Tools bolt to this plate at the front of an air cylinder. It sits on two plain chromed rods, 12.66 mm thick and 21.84 mm apart, whose ends must lie flush with its front face. Retracted, those ends stand 38 mm ahead of the cylinder's fixed front plate. From the midpoint between the rods, tools use four 1/4-28 threads on a 36.3 mm square, with sides parallel to the line of the rods, and two 5/16-24 threads 15.1 mm either side, across that line. The joint must carry 3.5 kN along the rods in both directions, and landing blows estimated at 3 to 4 kN at normal air pressure. It must also come off with a hand key so that the seals behind it can be changed, and leave the rods unmarked. The range is -23 to 74 °C, and 1,200 are made a year.

Plain rods that must stay unmarked suggest a pinch grip. The plate is a 50.8 mm square, 25.4 mm thick, with rod bores of 12.67 mm. Two 3.2 mm slots run from one edge through the bores and 3 mm beyond, making three jaws. One recessed 10-32 socket screw crosses both slots and threads into the far jaw, so it pinches both rods alike.

A slit 1.2 mm wide and 5 mm deep in each neighbouring edge thins the outer jaws' roots to 7.9 mm, so they flex. That bending is why the plate is 42CrMo4, bought tempered to 690 MPa yield. It is milled, then bored and reamed while the bores are still whole, slit last, then blackened.

The corner threads run right through. The two centre ones are blind, 8 mm deep from each face, because on one side the clamp screw passes between the front and rear holes.

I estimate 5.6 kN of grip on degreased rods. No shoulder backs it up, so a pull test must confirm it.

The part in CadQuery (millimetres):

```python
"""Small tooling plate.

The origin is midway between the rods on the rear face, which looks toward the cylinder; Z points toward the tool.
The rods' centres lie on the Y axis, and the clamp slots open toward -X.
"""

from math import radians, tan
import cadquery as cq

IN = 25.4
EDGE = 0.3  # broken edges and hole mouths
CORNER = 0.6  # radius of the long edges
DRILL_POINT = 118
TAP_PAST = 1.6  # pitches of thread past a screw's tip, and of drilled hole past the thread
ROD_SEATED = -0.03  # the rods' seats in piston and tooling plate, from the nominal size: the plated rods have 0.006 play there
SLOT_W, SLOT_PAST = IN / 8, 3.0  # clamp slots, and how far they run past the rod
SLIT_W, SLIT_DEPTH = 1.2, 5.0
CLAMP_SUNK = 0.4

rod_d, rod_pitch = IN / 2, 0.86 * IN
plate_side, plate_t = 2 * IN, 1 * IN
corner_d, corner_pitch = IN / 4, 1.43 * IN  # 1/4-28
centre_d, centre_thread_pitch, centre_drill = 5 / 16 * IN, IN / 24, 6.9  # 5/16-24
centre_pitch = 1.19 * IN
centre_depth = 8.0  # blind from each face, to clear the clamp screw
clamp_d = 0.19 * IN  # 10-32
clamp_at, clamp_side, clamp_cbore_d = 10.6, -1, 8.4
clamp_hole_d = 5.1

# sizes that follow from those above
slot_end = rod_d / 2 + SLOT_PAST
slit_at = slot_end - SLIT_W / 2
clamp_seat = plate_side / 2 - clamp_d - CLAMP_SUNK


def square_pattern(pitch):
    """Four places on a square, anticlockwise."""
    return [(x * pitch / 2, y * pitch / 2) for x, y in ((1, 1), (-1, 1), (-1, -1), (1, -1))]


def flank(x, y, z, way=1):
    """The work plane of a hole in a face that looks along Y."""
    return cq.Plane(origin=(x, y, z), xDir=(1, 0, 0), normal=(0, way, 0))


def point(d):
    """Length of a drill's point."""
    return d / 2 / tan(radians(DRILL_POINT / 2))


def tapped_hole(d, pitch, drill, depth):
    """A blind thread, with the tap drill's run-out beneath it."""
    drilled = depth + TAP_PAST * pitch
    return (
        cq.Workplane("XZ")
        .polyline([
            (0, 0),
            (d / 2, 0),
            (d / 2, -depth),
            (drill / 2, -depth),
            (drill / 2, -drilled),
            (0, -drilled - point(drill)),
        ])
        .close()
        .revolve(360, (0, 0, 0), (0, 1, 0))
    )


rod_centres = [(0, rod_pitch / 2), (0, -rod_pitch / 2)]
centre_holes = [(centre_pitch / 2, 0), (-centre_pitch / 2, 0)]

half, way = plate_side / 2, clamp_side
part = (
    cq.Workplane("XY")
    .box(plate_side, plate_side, plate_t, centered=(True, True, False))
    .edges("|Z").fillet(CORNER)
    .faces(">Z").workplane(origin=(0, 0, 0))
    .pushPoints(rod_centres).hole(rod_d + ROD_SEATED)
    .pushPoints(square_pattern(corner_pitch)).hole(corner_d)
)

tapped = tapped_hole(centre_d, centre_thread_pitch, centre_drill, centre_depth)
for x, y in centre_holes:
    part = part.cut(tapped.translate((x, y, plate_t)))
    part = part.cut(tapped.mirror("XY").translate((x, y, 0)))

# outlines and hole mouths of both end faces
part = part.faces("<Z or >Z").edges().chamfer(EDGE)

clamp_plane = flank(-clamp_at, way * half, plate_t / 2, way)
for d, depth in (
    (clamp_cbore_d, half - clamp_seat),
    (clamp_hole_d, half + rod_pitch / 2),
    (clamp_d, plate_side),  # the thread in the far jaw
):
    part = part.cut(cq.Workplane(clamp_plane).circle(d / 2).extrude(-depth))

slots = (
    cq.Workplane("XY")
    .pushPoints([(slot_end - plate_side / 2, y) for _, y in rod_centres])
    .rect(plate_side, SLOT_W)
    .extrude(plate_t)
)
slits = (
    cq.Workplane("XY")
    .pushPoints([(slit_at, half), (slit_at, -half)])
    .rect(SLIT_W, 2 * SLIT_DEPTH)
    .extrude(plate_t)
)

result = part.cut(slots).cut(slits)
```
